This is the central housing of a sealed 1,000 V outdoor connector that joins three solar leads. Installers hold it while pushing leads on. Heights are from its rear face.

- Three plugs stand in a row at 21.5 mm pitch. Each has an 18.8 mm collar that seats at 13 mm, and a spigot 13.5 mm across and 4 mm long, 14.0 mm over the first 1.2 mm. Two notches 1.7 mm wide, above and below, set its angle.
- A busbar, 53 x 10 x 1.5 mm, enters from behind and rests with its front face at 3 mm. Three contacts on it, at the same pitch, have collars 8.5 mm across and 3 mm long.
- A rear cover enters with a round-ended tongue, 57.6 x 14.6 mm and 2.8 mm long, 58.2 x 15.2 mm over the first 1.2 mm. The tongue is a hollow rim 1.3 mm thick, which passes round the busbar.
- Each plug may be pulled with 50 N.
- Joints are permanent and watertight, from -40 to +90 °C. Flame class V-0.
- Room: 70 x 22 mm across.
- 200,000 a year.

Permanent watertight joints without a gasket point to welding, so I choose V-0 polycarbonate, injection moulded, which welds well by ultrasound. The mould parts across the thickness. One slide from behind forms the busbar chamber and another from the front forms the three seats.

The chamber is 14.8 mm wide and 3 mm deep, inside a round-ended flange 18.8 mm wide, so its wall is 2 mm. The 15.2 mm step on the cover's tongue overlaps this wall by 0.2 mm a side and melts into it. Its floor carries the busbar, and 9 mm holes let the contact collars through with 0.25 mm a side, which centres them.

Each seat is 13.6 mm across. The spigot slides in freely, but its 14.0 mm step overlaps by 0.2 mm a side and melts into the wall. Two ribs 1.5 mm wide fit the notches. Outside, each lobe steps down from 18.8 to 17.2 mm in four shallow grooves for grip, which the mould halves release. A 2 mm web and a cross rib, cored from behind, tie the lobes together.

CAD program (build123d, mm):

```python
"""Body."""

from math import radians, tan
from build123d import *

WAYS, PITCH, BODY_D, NECK_D, WALL = 3, 21.5, 18.8, 17.2, 2
DRAFT = 1
CORE_DRAFT = 0.5
EDGE = 0.3
BREAK = 0.2
CORNER_R = 0.6
PORTS = [(k - (WAYS - 1) / 2) * PITCH for k in range(WAYS)]
SPAN = PORTS[-1] - PORTS[0]
SPIGOT_D = 13.5
SPIGOT_PLAY = 0.1
KEY_W = 1.5
KEY_H = 1.5
KEY_AT = 2
SEAT_D = SPIGOT_D + SPIGOT_PLAY
FLANGE_L, LOBE_L = 4.5, 13
GRIPS, GRIP_AT, GRIP_PITCH, GRIP_W, GRIP_DEPTH = 4, 5.2, 1.7, 0.8, 0.15
RIB_L, RIB_H, WEB_L = 7.5, 6.5, 12.8
CHAMBER_D, CHAMBER_L, GUIDE_D = BODY_D - 2 * WALL, 3, 9  # busbar chamber; the bar lies 7 from the outside along the seam


def rise(length, angle=DRAFT):
    return length * tan(radians(angle))


def turned(*corners):
    """A round solid about Z through corners (diameter, z), or (diameter, z, blend radius)."""
    with BuildPart() as solid:
        with BuildSketch(Plane.XZ) as half:
            Polygon((0, corners[0][1]), *[(d / 2, z) for d, z, *_ in corners if d], (0, corners[-1][1]), align=None)
            for d, z, radius in (corner for corner in corners if len(corner) == 3):
                fillet(half.vertices().sort_by_distance((d / 2, z))[0], radius)
        revolve(axis=Axis.Z)
    return solid.part


def gabled(plane, start, end):
    """A bar square to the plane, whose end falls away by the draft on both sides of the parting."""
    half = BODY_D / 2
    with BuildPart() as bar:
        with BuildSketch(plane):
            Polygon((-half, start), (half, start), (half, end - rise(half)), (0, end), (-half, end - rise(half)), align=None)
        extrude(amount=SPAN, both=True)
    return bar.part


def rim(piece, z):
    """The edges round the flat floor at that height."""
    return min(piece.faces().filter_by(Plane.XY), key=lambda face: abs(face.center().Z - z)).outer_wire().edges()


def keys(depth, play=0):
    """Two ribs in a neck that set the angle of a plug; with play, their notches in its spigot."""
    with BuildPart() as ribs:
        with BuildSketch(Plane.XY.offset(play - KEY_AT)):
            with GridLocations(0, SPIGOT_D, 1, 2):
                Rectangle(KEY_W + play, 2 * KEY_H)
        extrude(amount=-depth, taper=-CORE_DRAFT)
    return ribs.part


def neck_bore(floor, end):
    """The hollow of a neck, which ends in the keyed seat for a spigot."""
    return turned((SEAT_D - 2 * rise(end - floor, CORE_DRAFT), floor, CORNER_R), (SEAT_D, end)) - Pos(0, 0, end) * keys(end - floor)


def cross_slot():
    """Cores out the ribs between the body's lobes."""
    with BuildPart() as slot:
        with BuildSketch():
            Rectangle(SPAN, RIB_H - 2 * WALL)
        extrude(amount=RIB_L - WALL, taper=DRAFT)
    return slot.part


def lobe():
    """Steps down from the flange to its neck in grip ribs."""
    grips, fall = [], (BODY_D - NECK_D) / GRIPS
    for k in range(GRIPS):
        d, z = BODY_D - k * fall, GRIP_AT + k * GRIP_PITCH
        grips += [(d, z - GRIP_W / 2), (d - fall - 2 * GRIP_DEPTH, z), (d - fall, z + GRIP_W / 2)]
    return turned((BODY_D, CHAMBER_L), *grips, (NECK_D, LOBE_L))


outside, inside = lobe(), neck_bore(FLANGE_L, LOBE_L)
with BuildPart() as body:
    with BuildSketch():
        SlotCenterToCenter(SPAN, BODY_D)
    extrude(amount=FLANGE_L)
    chamfer(body.edges().group_by(Axis.Z)[0], BREAK)
    add(gabled(Plane.YZ, 0, FLANGE_L), mode=Mode.INTERSECT)
    # Rib and web between the lobes
    with BuildSketch(Plane.YZ) as web:
        Polygon((0, CHAMBER_L), (RIB_H / 2, CHAMBER_L), (RIB_H / 2, RIB_L - rise(RIB_H / 2)), (WALL / 2, RIB_L),
                (WALL / 2, WEB_L), (0, WEB_L), align=None)
        fillet(web.vertices().group_by(Axis.X)[-1].sort_by(Axis.Y)[-1], WALL / 2)
        mirror(about=Plane.YZ)
    extrude(amount=SPAN / 2, both=True)
    with GridLocations(PITCH, 0, WAYS, 1):
        add(outside)
        add(inside, mode=Mode.SUBTRACT)
        Hole(GUIDE_D / 2)
    # Busbar chamber
    with BuildSketch():
        SlotCenterToCenter(SPAN, CHAMBER_D)
    extrude(amount=CHAMBER_L, taper=DRAFT, mode=Mode.SUBTRACT)
    fillet(rim(body, CHAMBER_L), EDGE)
    add(cross_slot(), mode=Mode.SUBTRACT)

result = body.part
```
